Please design the outward half of a coloured sleeve round a toy robot's left forearm. It hides the arm's core and is held by one screw that nobody sees from outside.

x runs along the arm from the shoulder axis, and heights run outward from the arm's middle plane, where the inward half meets ours.

The core's link is 16.4 mm wide at that plane and 9 high, with sides that lean in 3°. A hole 8.3 mm across goes through it at x 37, on the centre line. The shoulder ends at x 17.5, and the wrist, a disc of 17.6 mm radius, begins at x 49.4 on its axis and slopes back to x 50.3 at its rim. At x 37, on the centre line, the inward half offers a socket 5.4 mm across, open at height 3.0 with its floor at 2.0. A 2.6 mm thread-forming screw comes through it and ends at height 8.4.

Styling wants a zigzag line along the outer face that can't wear off. Children grip the sleeve to pose the arm. 100,000 a year.

A gripped, coloured shell with one screw is a job for moulded ABS: it is tough, and it takes thread-forming screws.

The shell runs from x 25 to 49.2. Its end wall starts 8.3 mm off the axis, beside the link, and there the wrist's sloping face is 0.6 mm away. The wrist's disc hides that end face, so the gate goes there, and its stub must stay within that gap. The end walls are notched for the link with 0.1 mm of play and the same 3° lean. The lean guides the shell on but doesn't take up the play: for that the shell would have to sink 1.9 mm further, and the boss stands on its floor before then. The screw clamps the shell to the inward half, whose notches have the same play, and not to the link. So even with the screw tight, the sleeve can shift 0.1 mm to each side.

The boss, 5.2 mm across, ends at height 2.0 on the socket's floor. The socket locates it, and the screw gets 6.4 mm of the boss.

Walls are 1.4 mm. The zigzag is a groove 1 mm wide and 0.7 deep, cut into a panel raised by 1.2, so 1.9 mm of wall remains under it. The price is 2.6 mm of plastic in the rest of the panel, which cools more slowly and may sink a little. A band runs along the seam, 0.4 mm proud at the shoulder end and 0.65 at the wrist end.

CAD program (CadQuery, mm):

```python
"""Forearm outer left."""

from math import atan2, degrees, hypot, radians, tan
import cadquery as cq

DRAFT = 0.7
PLAY = 0.1
PIN_DRAFT = 0.55
NOTCH_DRAFT = 3
PILOT = 2.1
BOSS = 5.2
LINK_HALF = 8.2
LINK_DEEP = 9
FOREARM, FOREARM_HALF, FOREARM_DEEP, FOREARM_EDGE = (25, 49.2), (12.6, 15.7), 13.4, 3
FOREARM_PANEL, FOREARM_PANEL_HALF, FOREARM_PANEL_HIGH = (28.5, 47.6), (7.3, 8.9), 1.2
ZIGZAG = [(31, -4), (36.5, -3.8), (42, 4.4), (46, 4.8)]
ARM_WALL = 1.3
FOREARM_SCREW = (37, 0)
FOREARM_SEAT = 2


def slope(angle):
    return tan(radians(angle))


def cone(at, d, z0, z1, draft=DRAFT):
    """A round body that is d across at z1 and widens toward z0."""
    high = abs(z1 - z0)
    foot, way = cq.Vector(*at, z0), cq.Vector(0, 0, z1 - z0)
    return cq.Workplane(obj=cq.Solid.makeCone(d / 2 + high * slope(draft), d / 2, high, foot, way))


def pilot_hole(at, d, mouth, floor):
    """Hole for a thread-forming screw: d across halfway down the thread, with a lead-in."""
    way = 1 if floor > mouth else -1
    hole = cone(at, d - 2 * (abs(floor - mouth) - 3) * slope(PIN_DRAFT), mouth, floor, PIN_DRAFT)
    return hole.union(cone(at, d - 0.2, mouth, mouth + way * 0.6, 30))


def forearm_outline(ends, halves, r):
    (x0, x1), (y0, y1) = ends, halves
    return (
        cq.Sketch()
        .polygon([(x0, -y0), (x1, -y1), (x1, y1), (x0, y0), (x0, -y0)])
        .vertices()
        .fillet(r)
    )


def forearm_body(inset):
    lean = (FOREARM_HALF[1] - FOREARM_HALF[0]) / (FOREARM[1] - FOREARM[0])
    ends = (FOREARM[0] + inset, FOREARM[1] - inset)
    halves = [FOREARM_HALF[0] + (x - FOREARM[0]) * lean - inset * hypot(1, lean) for x in ends]
    return (
        cq.Workplane("XY")
        .placeSketch(forearm_outline(ends, halves, max(FOREARM_EDGE - inset, 0.5)))
        .extrude(FOREARM_DEEP - inset, taper=DRAFT)
        .faces(">Z")
        .edges()
        .fillet(max(FOREARM_EDGE - inset - 0.5, 0.5))
    )


def forearm_notch():
    return (
        cq.Workplane("XY", origin=((FOREARM[0] + FOREARM[1]) / 2, 0, 0))
        .rect(FOREARM[1] - FOREARM[0] + 2, 2 * (LINK_HALF + PLAY))
        .extrude(LINK_DEEP + PLAY, taper=NOTCH_DRAFT)
    )


def forearm_half():
    skirt = (
        cq.Workplane("XY")
        .placeSketch(forearm_outline((FOREARM[0] + 1, FOREARM[1] - 0.8), [h + 0.55 for h in FOREARM_HALF], 2.2))
        .extrude(LINK_DEEP - 0.5, taper=DRAFT)
        .faces(">Z")
        .edges()
        .fillet(0.5)
    )
    return forearm_body(0).union(skirt).cut(forearm_body(ARM_WALL + 0.1)).cut(forearm_notch())


def make_forearm_outer_left():
    top = FOREARM_DEEP + FOREARM_PANEL_HIGH
    panel = (
        cq.Workplane("XY", origin=(0, 0, FOREARM_DEEP - 0.6))
        .placeSketch(forearm_outline(FOREARM_PANEL, FOREARM_PANEL_HALF, 1))
        .extrude(FOREARM_PANEL_HIGH + 0.6, taper=15)
    )
    body = forearm_half().union(panel)

    for (x0, y0), (x1, y1) in zip(ZIGZAG, ZIGZAG[1:]):
        groove = (
            cq.Workplane("XY", origin=((x0 + x1) / 2, (y0 + y1) / 2, top))
            .slot2D(hypot(x1 - x0, y1 - y0) + 1, 1, degrees(atan2(y1 - y0, x1 - x0)))
            .extrude(-0.7)
        )
        body = body.cut(groove)

    # Boss for a thread-forming screw, cored down to the wall
    root = FOREARM_DEEP - 1
    body = body.union(cone(FOREARM_SCREW, BOSS, root, FOREARM_SEAT))
    return body.cut(pilot_hole(FOREARM_SCREW, PILOT, FOREARM_SEAT, root - 0.3))


result = make_forearm_outer_left()
```
